Eighteen magnets on a servo rotor sit in three rows of six, each row 33 mm long and turned 6.7° from the next to smooth the torque, and this piece carries half the length of one row. Each magnet has a flat base 11.5 mm wide, 12 mm from the shaft axis, and the finished rotor measures 30 mm over the magnets. The shaft is 16.97 mm across, with keys 3 mm wide in a single line whose tops lie 9.7 mm from the axis; each key is 20 mm long and spans the two pieces of a row. One shape must serve all rows, carry magnetic flux, pass on 1.45 N m and run at 6000 rpm; 18,000 are needed a year.

At 18,000 a year a constant section with flats and keyways suits pressing and sintering, and iron powder carries the flux. Only the bore is reamed, to 17 mm, which leaves 0.03 mm for adhesive.

Each piece is 16.5 mm long. A full 33 mm row would press less evenly, with loose powder in the middle.

Six flats lie 24 mm apart. Between them ridges stand 0.9 mm high beside the magnets and fix their places while the adhesive sets.

Three keyways are spaced 113.3° apart, which is 120° less 6.7°. Using the next keyway for the next row turns its magnets by exactly the skew, so one die makes all six pieces and the shaft's keys stay in line. This holds only while all six face the same way: turned over, a piece on the second or third keyway turns its magnets 6.7° or 13.4° the wrong way, and without a mark its ends look alike. A pip on one punch therefore leaves a dimple 1.5 mm wide and 0.3 mm deep in one end, 11 mm from the axis and in line with the ridge opposite the first keyway, which has no keyway near it; every piece goes on with its dimple to the front.

The keyways are 3.04 mm wide and reach 9.9 mm from the axis, 0.2 mm above the key. About 2 mm of iron remains between keyway and flat. Both ends of the bore have a 0.3 mm lead-in.

CAD program (build123d, mm):

```python
"""Rotor core."""

from build123d import *

CORE_SEAT_D = 17
POLES = 6
ROWS = 3
ROW_L = 33
SKEW = 6.7
CORE_AF = 24
CORE_D = 28.4
MAGNET_W = 11.5
CORE_L = ROW_L / 2
ROTOR_KEY = 3
KEYWAY = 1.4
KEYWAY_STEP = 360 / ROWS - SKEW  # each row sits on its key with another of the core's three keyways, which sets the skew
DIMPLE_D, DIMPLE_DEPTH, DIMPLE_AT = 1.5, 0.3, 11  # it marks the end that faces the front
CUT = Mode.SUBTRACT


def outline(points, plane=Plane.XY, radius=0):
    with BuildSketch(plane) as sketch:
        with BuildLine():
            Polyline(*points, close=True)
        face = make_face()
        if radius:
            fillet(sketch.vertices(), radius)
    return [f if f.normal_at().dot(plane.z_dir) > 0 else -f for f in sketch.sketch.faces()][0]


def lathe(points):
    """Half section, as (radius, z), for a revolve about Z."""
    return outline(points, Plane.XZ)


def core_bore(d):
    """The bore, with three keyways: the first under the middle of a ridge, the others 6.7 and 13.4 degrees off the middle of theirs."""
    with BuildSketch() as sketch:
        with PolarLocations(0, ROWS, 90, ROWS * KEYWAY_STEP):
            RectangleRounded(CORE_SEAT_D / 2 + KEYWAY, ROTOR_KEY + 0.04, 0.2, align=(Align.MIN, Align.CENTER))
        Circle(d / 2)
    return sketch.sketch


def core_section(bore):
    with BuildSketch() as sketch:
        Circle(CORE_D / 2)
        with PolarLocations(CORE_AF / 2, POLES):
            Rectangle(CORE_D, MAGNET_W + 0.2, align=(Align.MIN, Align.CENTER), mode=CUT)
        if bore:
            add(core_bore(bore), mode=CUT)
    return sketch.sketch


r = CORE_SEAT_D / 2
with BuildPart() as core:
    extrude(core_section(CORE_SEAT_D), CORE_L)
    revolve(lathe([(0, 0), (r + 0.3, 0), (r - 1, 1.3), (r - 1, CORE_L - 1.3), (r + 0.3, CORE_L), (0, CORE_L)]), Axis.Z, mode=CUT)
    with Locations((0, -DIMPLE_AT, 0)):  # in line with the ridge opposite the first keyway; its sloping side lets the punch's pip come free
        Cone(DIMPLE_D / 2, DIMPLE_D / 2 - DIMPLE_DEPTH, DIMPLE_DEPTH, align=(Align.CENTER, Align.CENTER, Align.MIN), mode=CUT)

result = core.part
```
